Design the plain side shelf of a gas barbecue cart, which is also where the cook lifts the cart to roll it. Measure down from its top surface and outboard from its inboard edge. Two 20 mm square legs stand under that end, 304 mm apart between centres, and take M5 screws 42 and 106 mm down. A rear rail shares M5 screws 57 and 113 mm down, 11 mm outboard. The firebox hangs on M5 screws 16 mm down, 88 mm either side of the middle; its air slots, 40 to 52 mm down and within 86 mm of the middle, must stay open. The front continues a control panel that slopes outward 30 degrees from upright, from a top corner 172 mm in front of the middle. It bolts to the shelf with M5 screws 44 mm down and 132 mm in front of the middle, 63 mm down and 199 mm in front, and at the front leg's upper screw. The shelf may reach 275 mm outboard. It bears 50 N at its middle and a lift of 78 N at its tip, at 150 °C beside the firebox. Yearly need: 50,000.

The lift governs: 78 N x 275 mm = 21 Nm at the root. I fold the shelf from one blank of 0.8 mm DC01 steel, so depth gives the stiffness and not thickness. A compound die cuts the blank and its holes, a brake folds it, and a powder grade for 180 °C covers it.

The inboard flange is 116 mm deep at the legs, so that both screws of each leg act as a couple 64 mm apart, with about 168 N on each. Between the legs an arch cuts the flange to 34 mm, which keeps the firebox bolts and frees the air slots.

The front and rear aprons are 100 and 124 mm deep at the root, where the moment is largest, and taper to 30 mm at the tip. An ear on the front apron takes one panel bolt and the flange two, one of them shared with the front leg.

The tip has a 15 mm lip. Under it, an 8 mm return, 240 mm long, gives the fingers a folded edge.

The model, in OpenSCAD:

```openscad
/*
Side shelf, in its place on the cart.

x runs outboard from the cart's middle, y to the rear from midway between the legs, and z up from the ground.
The shelf's inboard edge is at x = 215 and its top surface at z = 810.
*/

$fn = 96;
eps = 0.01;

T = 0.8; // sheet of the cart and the firebox
// to the shelf tips, to the seams beside the panel, shelf height
HALF_WIDTH = 490;
BAY = 215;
TOP = 810;
LEG = 20;
LEG_X = 225 + T;
LEG_Y = 152;
BACK = LEG_Y + LEG / 2;
// the fascia leans back from upright; its top corner and radius
SLOPE = 30;
BROW_Y = -172;
BROW_R = 12;
APRON_ROOT = 100;
APRON_TIP = 30;
SHELF_LIP = 15;
// they brace the legs; [y, depth] of an arch that lets air and a match reach the firebox
SHELF_FLANGE = 116;
BACK_APRON = 124;
ARCH = [[135, 116], [85, 34]];
// under the tip, for the fingers that lift the cart
SHELF_RETURN = 8;
RETURN_L = 240;
EAR_FROM = 45;
EAR_TO = 76;
SHELF_EAR = 20;
EAR_BOLTS = [[-68, -8], [-18, -57]];
BEND_R = 0.8;
UPPER_BOLT = 768;
LOWER_BOLT = 704;
RAIL_BOLTS = [697, 753];
M5 = 5.5;
BOX_BOLTS = [-88, 88];
BOX_BOLT_Z = 794;

root = BAY + T + BEND_R;
tip = HALF_WIDTH - T - BEND_R;
hem = [BROW_Y - APRON_ROOT * sin(SLOPE), TOP - APRON_ROOT * cos(SLOPE)];

// Unit normal to the left of the way from p to q.
function left(p, q) =
    let (d = [q.x - p.x, q.y - p.y] / norm([q.x - p.x, q.y - p.y]))
    [-d.y, d.x];

// The skin that lies at a depth into a sheet of thickness t.
function skin(points, t, depth) =
    let (last = len(points) - 1)
    [for (i = [0 : last])
        let (
            spot = [points[i].x, points[i].y],
            a = left(points[max(i - 1, 0)], points[max(i, 1)]),
            b = left(points[min(i, last - 1)], points[min(i + 1, last)])
        )
        each (i == 0 || i == last)
            ? [spot + a * depth]
            : let (
                r = points[i][2] + t,
                centre = spot + (a + b) * (r / (1 + a * b)),
                start = atan2(a.y, a.x),
                turn = acos(a * b),
                steps = ceil($fn * turn / 360)
            )
            [for (k = [0 : steps])
                let (angle = start + turn * k / steps)
                centre - (r - depth) * [cos(angle), sin(angle)]]
    ];

// The section of a sheet: one skin runs through [u, v, inner radius], and the metal lies to its left.
// All bends turn left.
module sheet(t, points) {
    near = skin(points, t, 0);
    far = skin(points, t, t);
    polygon(concat(near, [for (i = [len(far) - 1 : -1 : 0]) far[i]]));
}

// Stand a drawing up in the plane across x; it extrudes outboard.
module yz(x = 0) {
    translate([x, 0, 0]) rotate([90, 0, 90]) children();
}

// Stand a drawing up in the plane across y; it extrudes to the front.
module xz(y = 0) {
    translate([0, y, 0]) rotate([90, 0, 0]) children();
}

// Round punches that reach equally far to both sides of the plane.
module punches(d, spots, depth = 8) {
    for (spot = spots)
        translate([spot.x, spot.y, 0])
            cylinder(d = d, h = depth, center = true);
}

// Carry a body from the fascia's frame to its place.
module on_fascia() {
    translate([0, BROW_Y, TOP]) rotate([90 - SLOPE, 0, 0]) children();
}

// back apron, top and fascia
module top_and_aprons() {
    yz(root)
        linear_extrude(tip - root)
            sheet(T, [
                [BACK + T, TOP - BACK_APRON],
                [BACK + T, TOP, BEND_R],
                [BROW_Y, TOP, BROW_R],
                hem
            ]);
}

// both aprons taper towards the tip
module fascia_taper() {
    linear_extrude(4, center = true)
        polygon([
            [root, -APRON_ROOT - eps],
            [tip + eps, -APRON_ROOT - eps],
            [tip + eps, -APRON_TIP],
            [tip, -APRON_TIP],
            [root, -APRON_ROOT]
        ]);
}

module back_taper() {
    xz(BACK)
        linear_extrude(4, center = true)
            polygon([
                [LEG_X + LEG, TOP - BACK_APRON - eps],
                [tip + eps, TOP - BACK_APRON - eps],
                [tip + eps, TOP - APRON_TIP],
                [tip, TOP - APRON_TIP],
                [LEG_X + LEG, TOP - BACK_APRON]
            ]);
}

// lip at the tip and flange at the bay
module ends() {
    xz()
        linear_extrude(2 * (BACK - 1), center = true)
            sheet(T, [
                [HALF_WIDTH, TOP - SHELF_LIP + T + BEND_R],
                [HALF_WIDTH, TOP, BEND_R],
                [BAY, TOP, BEND_R],
                [BAY, TOP - SHELF_FLANGE]
            ]);
}

module arch() {
    side = concat([ARCH[0] + [0, eps]], ARCH);
    yz(BAY)
        linear_extrude(4, center = true)
            polygon(concat(
                [for (p = side) [-p.x, TOP - p.y]],
                [for (i = [len(side) - 1 : -1 : 0]) [side[i].x, TOP - side[i].y]]
            ));
}

// return under the tip
module tip_return() {
    xz()
        linear_extrude(RETURN_L, center = true)
            sheet(T, [
                [HALF_WIDTH - SHELF_RETURN, TOP - SHELF_LIP],
                [HALF_WIDTH, TOP - SHELF_LIP, BEND_R],
                [HALF_WIDTH, TOP - SHELF_LIP / 2]
            ]);
}

// ear at the seam of the fascia
module ear() {
    xz(-EAR_FROM)
        linear_extrude(EAR_TO - EAR_FROM)
            sheet(T, [
                [BAY + 6, 0],
                [BAY, 0, BEND_R],
                [BAY, -SHELF_EAR]
            ]);
}

// bolt holes
module bolt_holes() {
    bolts = concat(
        [for (y = [-LEG_Y, LEG_Y], z = [LOWER_BOLT, UPPER_BOLT]) [y, z]],
        [for (y = BOX_BOLTS) [y, BOX_BOLT_Z]]
    );
    yz(BAY) punches(M5, bolts);
    on_fascia() yz(BAY) punches(M5, EAR_BOLTS);
    xz(BACK) punches(M5, [for (z = RAIL_BOLTS) [LEG_X, z]]);
}

module side_shelf() {
    difference() {
        union() {
            difference() {
                top_and_aprons();
                on_fascia() fascia_taper();
                back_taper();
            }
            difference() {
                ends();
                arch();
            }
            tip_return();
            on_fascia() ear();
        }
        bolt_holes();
    }
}

side_shelf();
```
